A cabin door has a thin plastic skin. It needs a stiff back that carries the skin from the hinge side to the lock. 6,000 a year.

Datum: the cabin's centre line at the door's mid-height, on the rear face of the hinge upright. That upright is 32 mm wide, centred 117 mm to the right, with screw holes 10 mm to each side of its middle and 70 mm up and down. The skin's free-side bosses end on the same plane, 126 mm to the left, 70 mm up and down.

The lock is at the left. Its bolt, 7 x 7 mm, moves sideways across x -159.5; its rear flat is 28 mm behind the datum. Two rubber buffers, 20 mm above and below the bolt, stop the door 31 mm behind the datum. An inductive switch of 4 mm range must sense the shut door's steel: its near side is at x -163, 38.5 to 61.5 mm above the bolt and 25 to 34 mm behind the datum.

A guest may hang 360 N on the free edge, 162 mm left of centre. Hands touch the rear side when the door is open.

The 360 N act 279 mm from the hinge upright, a moment of 100 N m. Four screws at about 71 mm from their middle share it as 355 N each, or up to 380 N with the load itself.

I take 2 mm DC01 steel, laser-cut and bent into a tray, then powder-coated. A window of 190 x 110 mm saves weight and leaves a strip above and below it. Each strip is stiffened by a flange 12 mm deep. As a frame, each carries 180 N over half the window: 180 x 95 / 310 mm³ = 55 MPa. The flanges point forward, away from the guest's hand.

At the left the sheet turns rearward into a keeper 104 mm high. A 12 x 12 mm window in it takes the bolt, with 1 mm of play behind the bolt, so that it drops in without the buffers being pressed. The keeper's edge is set back by 2 mm above and below its middle, and these shoulders close on the buffers. With the door shut, the keeper's outer face is 163 - 160.5 = 2.5 mm from the switch. Its top, 52 mm above the bolt, covers the lower 13.5 mm of the switch's height, and its edge covers 6 of the 9 mm of depth. The keeper's rounded corner takes 2 of these 81 mm² away. The range of 4 mm holds for a fully covered sensing face, so a trial with the chosen switch must still show that this is enough. All screw holes are 3.9 mm.

The keeper does point toward the guest's hand. It stands 31 mm out of the rear side, where a square corner or a raw laser-cut edge could cut. So the keeper's two outer corners are rounded by 3 mm and the two at its raised middle by 1.5 mm, and all edges are broken by 0.5 mm ahead of the coating.

The part in build123d (millimetres):

```python
"""Door frame. About the cabin's upright axis at a door's middle height, with the front toward -y; the brief's datum is at y = -198. It carries the panel from the hinge to the keeper, whose shoulders close on the buffers."""

from build123d import *

SIDES = (-1, 1)
SHEET = 2


def grid(x, y, cx=0, cy=0):
    """The four corners at +-x, +-y about a centre."""
    return [(cx + i * x, cy + j * y) for i in SIDES for j in SIDES]


HINGE_WEB_X = 117
HINGE_WEB_Y = -203
DOOR_ROW = 70
HINGE_WEB_T = 5
HINGE_HOLES, FREE_END_HOLES = grid(10, DOOR_ROW, HINGE_WEB_X), [(-126, s * DOOR_ROW) for s in SIDES]
DOOR_FRAME_HOLES = HINGE_HOLES + FREE_END_HOLES
KEEPER_X = -159.5
KEEPER_H = 104
LATCH_Y = -164


def level(z):
    return Plane.XY.offset(z)


def across(y):
    """Sketch in x and z; the normal points to the front."""
    return Plane.XZ.offset(-y)


def along(x):
    """Sketch in y and z; the normal points to +x."""
    return Plane.YZ.offset(x)


def blocks(plane, centres, w, h, height, r=0, mode=Mode.ADD):
    with BuildSketch(plane) as sketch:
        with Locations(*centres):
            RectangleRounded(w, h, r) if r else Rectangle(w, h)
    return extrude(sketch.sketch, height, dir=plane.z_dir, mode=mode)


def discs(plane, centres, d, height, mode=Mode.ADD):
    with BuildSketch(plane) as sketch:
        with Locations(*centres):
            Circle(d / 2)
    return extrude(sketch.sketch, height, dir=plane.z_dir, mode=mode)


def holes(plane, centres, d, depth):
    """Holes that go in against the plane's normal."""
    discs(plane, centres, d, -depth, Mode.SUBTRACT)


def windows(plane, centres, w, h, depth, r=0):
    blocks(plane, centres, w, h, -depth, r, Mode.SUBTRACT)


def folded(plane, middle, t, width, inside=1):
    """Sheet of thickness t along a middle line; inside is the bends' inner radius in thicknesses."""
    points = [Vector(p) for p in middle]
    normals = [(b - a).normalized().cross(Vector(0, 0, 1)) for a, b in zip(points, points[1:])]
    mitres = [normals[0], *((a + b) / (1 + a.dot(b)) for a, b in zip(normals, normals[1:])), normals[-1]]
    right, left = ([p + m * (s * t / 2) for p, m in zip(points, mitres)] for s in (1, -1))
    with BuildSketch(plane) as sketch:
        Polygon(*right, *left[::-1], align=None)
        for k in range(1, len(points) - 1):
            outer, inner = (right[k], left[k]) if normals[k - 1].cross(normals[k]).Z > 0 else (left[k], right[k])
            fillet(sketch.vertices().sort_by_distance(inner)[0], inside * t)
            fillet(sketch.vertices().sort_by_distance(outer)[0], (inside + 1) * t)
    extrude(sketch.sketch, width, dir=plane.z_dir)


face, edge = HINGE_WEB_Y + HINGE_WEB_T, DOOR_ROW + 11
y, keeper = face + SHEET / 2, along(KEEPER_X + SHEET / 2)
with BuildPart() as part:
    blocks(across(face), [(-9, 0)], 286, 2 * edge - 8, -SHEET, 4)
    folded(along(-138), [(y - 11, -edge), (y, -edge), (y, edge), (y - 11, edge)], SHEET, 232)
    folded(level(-KEEPER_H / 2), [(-140, y), (KEEPER_X, y), (KEEPER_X, LATCH_Y - 1)], SHEET, KEEPER_H)
    windows(keeper, [(LATCH_Y, s * 36) for s in SIDES], 6, 48, SHEET)
    # For the guest's hand: the keeper's two outer corners, then the two at its raised middle. All edges are also broken by 0.5 before the coating
    fillet(part.edges().filter_by(Axis.X).group_by(Axis.Y)[-2].sort_by(Axis.Z)[::3], 3)
    fillet(part.edges().filter_by(Axis.X).group_by(Axis.Y)[-1], 1.5)
    windows(keeper, [(LATCH_Y - 11, 0)], 12, 12, SHEET, 1)  # 1 mm of play behind the bolt
    windows(across(face), [(-9, 0)], 190, 110, SHEET, 15)
    holes(across(face), DOOR_FRAME_HOLES, 3.9, SHEET)

result = part.part
```
